The moving end of a cable chain has to be carried along by a gantry's slider, at up to 800 mm/s, in paint mist. Measure from the slider's outer face, the gantry's middle and the chain's underside. The slider's face is 150 mm long and ends 36 mm below the chain's underside; it has two M5 threads 30 and 60 mm ahead of the middle, 29 mm down. The chain's end connector is 68 mm wide and 30 mm long, and has M5 threads in its underside 175 mm ahead, 47 and 87 mm out from the face. From there the chain runs back, and with the gantry at its rearmost it starts to bend down 80 mm ahead of the middle. Chain and cables load it with about 20 N down and as much again lengthwise when the gantry brakes. We make 60 a year.

The chain's screws sit 100 mm ahead of the slider's own end, so the bracket has to reach forward as well as outward.

One bend gives both: a shelf under the chain and a leg on the slider, laser cut from 2 mm stainless 304, which needs no coating that mist or rubbing cables could lift. Both run the full 172 mm, so the overhanging part is an angle with a 38 mm leg and not a bare flat sheet.

Under the chain's end the shelf reaches 107 mm out, 6 mm past the chain. With 20 N at 67 mm it bends along the fold by 1.3 Nm, about 29 MPa over the 70 mm that are this wide. Two screws 30 mm apart hold the leg; the load 130 mm ahead of them puts roughly 90 N across each, and its reach outward pulls at each with about as much.

All four holes are 5.5 mm, and the chain is screwed on from below, through the shelf.

Behind a line 120 mm ahead of the middle the shelf ends 25 mm from the face, 8 mm short of the chain's side. With the gantry at its rearmost only 110 mm of the chain are still straight, so the last 62 mm of a full-width shelf would stand in the bend, and the chain would jam over the last 124 mm of travel. The line lies 40 mm ahead of the bend. The 25 mm that stay keep the overhang an angle, which the same 1.3 Nm twist with about 16 MPa.

The model, in FreeCAD:

```python
"""Y chain bracket. Its leg lies on the right slider's outer face, x = 0, and its shelf's top is z = 0; y is measured from the gantry's middle, and ahead is -y."""

import math
import FreeCAD as App
import Part
from FreeCAD import Vector

X = Vector(1, 0, 0)
Z = Vector(0, 0, 1)
CLEAR = {3: 3.4, 4: 4.5, 5: 5.5, 6: 6.6, 8: 9, 10: 11}
FRAME_TOP = 1315
Y_FOOT = (-42, 138, 23)
SLIDER_W = 96
SLIDER_Z = (48, 86)
MODULE_X = 845
Y_Z = FRAME_TOP + Y_FOOT[2]
BRIDGE_Y = 925
CHAIN_W = 68
CHAIN_END = 30
CHAIN_SCREWS = 20
Y_CHAIN = (165, 435, 75)
Y_CHAIN_AT = (960, 1170, 1272)
BRACKET_T = 2
Y_BRACKET_SCREWS = ((-60, -30), 55)
Y_SHELF_CUT = (25, -120)  # out from the slider's face, and from the gantry's middle; behind it the chain bends down past the shelf


def pm(a):
    return (-a, a)


def grid(xs, ys, zs):
    """Every point that these coordinates give; each is a number or several."""
    xs, ys, zs = (v if isinstance(v, (tuple, list)) else (v,) for v in (xs, ys, zs))
    return [Vector(x, y, z) for x in xs for y in ys for z in zs]


def slab(xs, ys, zs):
    """A block between these coordinates."""
    return Part.makeBox(abs(xs[1] - xs[0]), abs(ys[1] - ys[0]), abs(zs[1] - zs[0]), Vector(min(xs), min(ys), min(zs)))


def rods(points, way, d, length):
    """Cylinders that run from the points along the way."""
    return [Part.makeCylinder(d / 2, length, p, way) for p in points]


def drill(shape, points, out, d, depth):
    """Holes into a face that looks along out."""
    return shape.cut(rods(points, out * -1, d, depth))


Y_CHAIN_MOVING = Y_CHAIN_AT[1] - Y_CHAIN[1] + CHAIN_END / 2
Y_SHELF_Z = Y_CHAIN_AT[2] + 2 * Y_CHAIN[2]

t, middle = BRACKET_T, Y_CHAIN_AT[0] - MODULE_X - SLIDER_W / 2
front, back = Y_CHAIN_MOVING - CHAIN_END / 2 - BRIDGE_Y, Y_BRACKET_SCREWS[0][1] + 12
side = middle + CHAIN_W / 2 + 6
bottom = -2 * t - (Y_SHELF_Z - Y_Z - SLIDER_Z[0] - 2 * t + 2)


def bend(r):
    """The points of the fold's arc with this radius, from the leg to the shelf."""
    c = r * math.sqrt(0.5)
    return [Vector(2 * t + x, front, -2 * t + z) for x, z in ((-r, 0), (-c, c), (0, r))]


# the folded sheet's section, at its front end
outer, inner = bend(2 * t), bend(t)
top_edge, under_edge = Vector(side, front, 0), Vector(side, front, -t)
leg_outer, leg_inner = Vector(0, front, bottom), Vector(t, front, bottom)
section = Part.Wire([
    Part.makeLine(leg_outer, outer[0]),
    Part.Arc(*outer).toShape(),
    Part.makeLine(outer[2], top_edge),
    Part.makeLine(top_edge, under_edge),
    Part.makeLine(under_edge, inner[2]),
    Part.Arc(*reversed(inner)).toShape(),
    Part.makeLine(inner[0], leg_inner),
    Part.makeLine(leg_inner, leg_outer),
])
bracket = Part.Face(section).extrude(Vector(0, back - front, 0))
bracket = bracket.cut(slab((Y_SHELF_CUT[0], side + 1), (Y_SHELF_CUT[1], back + 1), (-t - 1, 1)))  # room for the chain's bend
bracket = drill(bracket, grid(0, Y_BRACKET_SCREWS[0], Y_Z + Y_BRACKET_SCREWS[1] - Y_SHELF_Z), X * -1, CLEAR[5], t)
bracket = drill(bracket, grid([middle + x for x in pm(CHAIN_SCREWS)], Y_CHAIN_MOVING - BRIDGE_Y, 0), Z, CLEAR[5], t)

result = bracket.removeSplitter()
Part.show(result)
```
